The robot's shoulder motor has to stand 47 mm off the shoulder casting, true to the reducer inside. Please design the piece between them. Datum: the casting's machined face, on the joint's axis, which is horizontal.

The casting offers a 150 mm bore and eight M6 threads on a 175 mm circle, the first 22.5° from vertical. Its flat face is 192 mm across, and an O-ring sits in a step round the bore's mouth. The motor has a 130 mm square flange, a 110 mm pilot 5 mm long, and four 9 mm holes on a 145 mm circle, at the corners. An input gear up to 36 mm across runs through the middle, in grease that must not leak at either joint.

The motor weighs 8.5 kg, is 178 mm long and hangs free. Its peak torque is 15.5 N m. 300 a year.

What matters here is that the two centring diameters run true to each other, or the gear meshes unevenly. I turn the flange from 6061-T6 tube and cut the spigot and the motor's pilot bore in one chucking.

The spigot is 149.9 mm across and 4 mm long. The flange behind it is 190 mm across and 10 mm thick, with eight holes for M6. A hub carries on to 47 mm. It is milled square, 134 mm across the flats, to follow the motor, with rounded corners that hold the four M8 threads, 16 mm deep.

The loads are small. The motor's weight acts about 140 mm out and gives 8.5 x 9.81 x 0.14 = 12 N m, so aluminium is ample. For the grease, the motor's end has a step 1.6 mm deep that squeezes a 2 mm O-ring, and the flat face behind the spigot closes on the casting's ring.

The model, in CadQuery:

```python
"""Shoulder motor flange. z = 0 is the casting's face; z runs along the joint's axis toward the motor, and y points up on the robot."""

import math
import cadquery as cq

WIDE_FIT = 0.1  # comes off a spigot over 100 across
LEAD = 0.5  # lead-in chamfer
SQUEEZED = 1.6
PITCH = {6: 1, 8: 1.25}
CLEAR = {6: 6.6, 8: 9}
POINT = 140  # drills

SERVO_FRAME, SERVO_PILOT, SERVO_PCD, SERVO_M = 130, 110, 145, 8

RING_X = (-64, -5)
J2_MOTOR_X = 42
MOTOR_FLANGE_D = 190
MOTOR_SPIGOT = 150

MOTOR_FLANGE_L, MOTOR_FLANGE_T, MOTOR_FLANGE_FLATS = J2_MOTOR_X - RING_X[1], 10, SERVO_FRAME + 4
HUB_D = 162
SPIGOT_L = 4

disc = (
    cq.Workplane("XY")
    .circle(MOTOR_FLANGE_D / 2)
    .extrude(MOTOR_FLANGE_T)
    .faces("<Z").edges().chamfer(LEAD)
    .faces(">Z").edges().chamfer(1.5)
)

spigot = (
    cq.Workplane("XY", origin=(0, 0, -SPIGOT_L))
    .circle((MOTOR_SPIGOT - WIDE_FIT) / 2)
    .extrude(SPIGOT_L)
    .faces("<Z").edges().chamfer(1)
)

# the hub is square, as the motor is
hub = (
    cq.Workplane("XY")
    .circle(HUB_D / 2)
    .extrude(MOTOR_FLANGE_L)
    .faces(">Z").edges().chamfer(1.5)
    .intersect(cq.Workplane("XY").rect(MOTOR_FLANGE_FLATS, MOTOR_FLANGE_FLATS).extrude(MOTOR_FLANGE_L))
)

# the motor's pilot bore, with a recess at its mouth
flange = (
    disc.union(spigot)
    .union(hub)
    .faces(">Z").workplane(origin=(0, 0, 0))
    .cboreHole(SERVO_PILOT, SERVO_PILOT + 5.4, SQUEEZED)
    .edges("%CIRCLE").edges(cq.selectors.RadiusNthSelector(0)).chamfer(LEAD)
)

# clearance holes for the flange's screws
flange = (
    flange.faces(">Z").workplane(origin=(0, 0, 0))
    .polarArray(175 / 2, 22.5, 360, 8)
    .hole(CLEAR[6])
)

# tapped holes for the motor's screws
TAP_DEPTH = 16
tap_drill = round(SERVO_M - PITCH[SERVO_M], 1)
drill_depth = TAP_DEPTH + 3 * PITCH[SERVO_M]
tap = (
    cq.Workplane("XZ")
    .polyline([
        (0, 0),
        (SERVO_M / 2, 0),
        (SERVO_M / 2, -TAP_DEPTH),
        (tap_drill / 2, -TAP_DEPTH),
        (tap_drill / 2, -drill_depth),
        (0, -drill_depth - tap_drill / 2 / math.tan(math.radians(POINT / 2))),
    ])
    .close()
    .revolve(360, (0, 0, 0), (0, 1, 0))
    .val()
)
taps = (
    cq.Workplane("XY", origin=(0, 0, MOTOR_FLANGE_L))
    .polarArray(SERVO_PCD / 2, 45, 360, 4)
    .eachpoint(lambda loc: tap.moved(loc), useLocalCoordinates=True)
)
for tool in taps.vals():
    flange = flange.cut(cq.Workplane(obj=tool))

result = flange
```
